In a robot joint's brake, a slipping clutch on the motor shaft is adjusted once, at assembly, and must then keep its setting. Its adjuster runs on the shaft's M43 x 0.75 thread, 7.2 mm long, and pushes a wave washer 43.6 to 52 mm across. Squeezed from 3.7 to 2 mm high, that washer gives about 200 N, which sets the clutch at 3.3 Nm. A fitter reaches the adjuster from the side with a hook spanner. The housing has a 54 mm hole round the shaft here, into which the adjuster may dip. It turns with the shaft at up to 2,420 rpm. Two go into each arm, so 2,000 are needed a year.

At 200 N the load is small; fine adjustment matters more. The washer gains about 200 / 1.7 = 118 N per millimetre, so a quarter turn of the 0.75 mm thread changes the force by 22 N, or 11% of the setting.

The nut is a ring of C45 plate, 4 mm thick, which holds just over five turns of thread. It is laser cut with its notches, then bored, threaded and blackened. Turning would still leave the notches to mill.

At 53 mm outside it covers the wave washer, all but the outer 1 mm at each notch, where 3.2 mm of the washer's 4.2 mm width still bears, and clears the 54 mm hole by 0.5 mm a side. Four round-ended notches, 3 mm wide and 1.5 mm deep, take the hook spanner and leave 3.5 mm of metal outside the thread. Even spacing keeps the nut in balance. Thread locker holds the setting, so the nut needs no second locking ring.

CAD program (OpenSCAD, mm):

```openscad
// Large clutch nut.

$fn = 96;

journal_r = 22.5;
nut_t = 4;
nut_notch = [3, 1.5];  // width, depth

rotor_seat_r = journal_r - 1;  // also the radius of the clutch nut's thread
clutch_r = journal_r + 4;

eps = 0.01;

module notch() {
    width = nut_notch[0];
    depth = nut_notch[1];
    hull()
        for (x = [width / 2, width * 3 / 2])
            translate([clutch_r - depth + x, 0])
                circle(d = width);
}

translate([0, 0, 0])
linear_extrude(nut_t)
    difference() {
        circle(clutch_r);
        circle(rotor_seat_r);
        for (a = [0 : 90 : 270])  // for a hook spanner
            rotate(a) notch();
    }
```
